- Brings the light of a small lamp on a circuit board to the face of a control panel.
- Heights from the board's upper face, all on one vertical axis:
  - lamp on the board; keep the first 1.5 mm free;
  - plastic deck from 5.0 to 7.0, hole 3.6 mm;
  - rubber mat on it, top at 7.7, hole 2.9 mm;
  - panel from 9.5 to 11.5, hole 2.9 mm. The lit end should be flush with its face.
- Goes in from above before the panel; must not fall through or come out afterwards.
- No load but a fingertip. Indoor use.
- 200,000 a year, two in each product.

Light has to travel about 10 mm, so this is a clear PC rod, 2.6 mm thick and 9.8 long. It starts 1.7 mm above the board, clear of the lamp, and ends flush at 11.5. In the 2.9 mm holes it has 0.15 mm all round.

A collar 4.4 mm across holds it. It rests on the mat at 7.7, overlapping the hole by 0.75 mm on each side, and the panel closes on it at 9.5. So the collar is 1.8 mm thick, and the rod needs no glue that might cloud it.

Both ends carry light and must be free of marks. The mould therefore parts in the collar and is gated on the collar's edge. The rod tapers slightly from there toward each end, which lets both halves release it. The lit end has a small radius.

CAD program (CadQuery, mm):

```python
"""Light pipe. A clear rod from a lamp to the control panel's face; the panel holds its collar down on the rubber mat.
z points up, and the board's upper face lies at z = 67.5."""

import cadquery as cq

WALL = 2.0
LEAD_IN = 0.3
TOP_Z = 79.0
DECK_Z = 74.5
LAMP_D = 2.6
PIPE_COLLAR_D, PIPE_Z, MAT_T = 4.4, 69.2, 0.7

r, collar, seat, under = LAMP_D / 2, PIPE_COLLAR_D / 2, DECK_Z + MAT_T, TOP_Z - WALL

# A section in (r, z), revolved about z; its seam lies toward +y.
pipe = (
    cq.Workplane("YZ")
    .polyline([
        (0, PIPE_Z), (r - 0.15, PIPE_Z), (r, seat), (collar, seat), (collar, under), (r, under), (r - 0.05, TOP_Z), (0, TOP_Z)
    ])
    .close()
    .revolve(360, (0, 0), (0, 1))
    .faces(">Z").edges().fillet(LEAD_IN)
)

result = pipe
```
